A rope hoist passes its 4 mm fibre rope to and fro between a driven sheave and a free-running idler. Design the idler.
- Rope: three turns, 7.5 mm apart along the axis, the middle one at half length. The rope's centre line runs on 48 mm diameter.
- Between the two wheels the rope shifts 3.75 mm sideways over about 70 mm.
- It turns on a standing 25 mm axle, on two sealed 6005 bearings (25 × 47 × 12, C3 clearance).
- Load: up to 1,300 N in every strand, always from the same side.
- Rope speed: up to 0.25 m/s, about 100 turns a minute.
- Rope keepers and the neighbouring idler leave a radius of 28 mm.
- Outdoors; sun may warm it 40 K above the assembly temperature.
- 100 a year.

Three turns at 1,300 N pull with at most 3 × 2 × 1,300 = 7.8 kN, 3.9 kN a bearing. A 6005 stands that at this slow speed.

The wheel is turned from 6061-T6 bar, 54 mm across, 1 mm inside the room given. The grooves have a 2.15 mm radius for the 4 mm rope, and their flanks open at 15°, because the rope arrives about 3° askew.

The bearing seats reach a radius of 23.5 mm, while the groove bottoms lie at 21.85 mm. They cannot overlap, so the bearings sit outside the grooves, and the wheel becomes 48 mm long. A 36 mm bore between them leaves 3.85 mm under the rope.

The load stands still while the wheel turns, so a loose outer ring would creep. The seats are 0.05 mm under size, and must be bored to 46.95 ± 0.008 mm. The ring may be 0.011 mm under size itself, which leaves an interference of at least 0.031 mm. Warming by 40 K opens the seats about 0.02 mm more than the steel ring, so they still grip. R7 is too wide: it allows a seat only 0.025 mm under size, which could come loose in the sun.

CAD program (OpenSCAD, mm):

```openscad
// Idler sheave.

$fn = 180;

SIDES = [-1, 1];
LEAD_IN = 0.5;
IDLER_D = 48;
GROOVES = 3;
GROOVE_PITCH = 7.5;
IDLER_L = 48;
IDLER_BORE = 36;
RIM = 3;
GROOVE_R = 2.15;
GROOVE_FLANK = 15;
GROOVE_Z = [for (k = [0 : GROOVES - 1]) GROOVE_PITCH * (k - (GROOVES - 1) / 2)];
B6005 = [25, 47, 12];
HUB_FIT = 0.05;  // how far a seat is bored under the bearing's outside diameter
eps = 0.01;

// Reamed or bored hole with a lead-in, down from z = 0.
module seat(d, depth) {
    translate([0, 0, -depth])
        cylinder(d = d, h = depth + eps);
    translate([0, 0, -LEAD_IN])
        cylinder(r1 = d / 2, r2 = d / 2 + LEAD_IN + eps, h = LEAD_IN + eps);
}

// Round at the bottom, their flanks opened for a rope that runs a little askew.
module rope_grooves(d, heights) {
    top = d / 2 + RIM + 1;
    r = d / 2 - GROOVE_R * sin(GROOVE_FLANK);
    z = GROOVE_R * cos(GROOVE_FLANK);
    mouth = z + (top - r) * tan(GROOVE_FLANK);
    steps = 24;
    bottom = [for (i = [0 : steps])
        let (a = 270 - GROOVE_FLANK - i * (180 - 2 * GROOVE_FLANK) / steps)
        [d / 2 + GROOVE_R * cos(a), GROOVE_R * sin(a)]];
    for (height = heights)
        translate([0, 0, height])
            rotate_extrude()
                polygon(concat(bottom, [[top, mouth], [top, -mouth]]));
}

difference() {
    cylinder(r = IDLER_D / 2 + RIM, h = IDLER_L, center = true);
    rope_grooves(IDLER_D, GROOVE_Z);
    cylinder(d = IDLER_BORE, h = IDLER_L + 2 * eps, center = true);
    for (s = SIDES)
        translate([0, 0, s * IDLER_L / 2])
            rotate([s > 0 ? 0 : 180, 0, 0])
                seat(B6005[1] - HUB_FIT, B6005[2]);
}
```
